A magnetic angle sensor sits at the rear end of a servo motor's shaft, close behind the holding brake. This part keeps the brake's stray field away from it and also closes the rear bearing's bore.

- Seat: a turned face, 38 mm across, round the bearing bore of 32 mm, with an ear of 7.5 mm under each pilot. Room: 28 mm from the axis.
- Spring: a ring-shaped wave spring, 31.4 × 26.4 mm, pushes the part off its seat with 100 N.
- Shaft end: a hexagon, 12.8 mm over its corners, turns through the middle at up to 5000 rpm.
- Sensor frame: clamps the part from behind. Its three pilots, 4.5 mm in diameter and 2 mm long, stand 20.5 mm from the axis, 120° apart, and must still reach at least 0.5 mm into the housing.
- About 100 °C; 20,000 a year.

Only a magnetic material diverts the field, so mild steel is right here where aluminium or plastic would do nothing. DC01 sheet is pierced, blanked and zinc-plated against rust.

The disc is 49 mm across, which covers the seat with its ears and stays 3.5 mm inside the room. At 1.21 mm thick it leaves 0.79 mm of each pilot to enter the housing.

The central hole is 15 mm. It clears the turning hexagon by 1.1 mm all round, yet stays well inside the spring's 26.4 mm, so the spring bears on unbroken steel. A smaller hole would shield better but bring the edge closer to the hexagon.

Three 4.6 mm holes on a radius of 20.5 mm let the pilots centre the disc with 0.05 mm of play a side. They lie outside the spring, and each clamping point takes a third of its force, 33 N.

CAD program (CadQuery, mm):

```python
"""Shield."""

import math
import cadquery as cq

BOARD_D = 49
BOARD_SCREW_R = 20.5
BOARD_SCREW_ANGLE = 105
SHIELD_T = 1.21
SHIELD_BORE = 15
POST_PILOT = (4.5, 2)


def polar(r, angle):
    return r * math.cos(math.radians(angle)), r * math.sin(math.radians(angle))


def around(r, count, first=0):
    return [polar(r, first + k * 360 / count) for k in range(count)]


BOARD_SCREWS = around(BOARD_SCREW_R, 3, BOARD_SCREW_ANGLE)


result = (
    cq.Workplane("XY")
    .circle(BOARD_D / 2)
    .circle(SHIELD_BORE / 2)
    .extrude(SHIELD_T)
    .cut(
        cq.Workplane("XY")
        .pushPoints(BOARD_SCREWS)
        .circle((POST_PILOT[0] + 0.1) / 2)
        .extrude(SHIELD_T)
    )
)
```
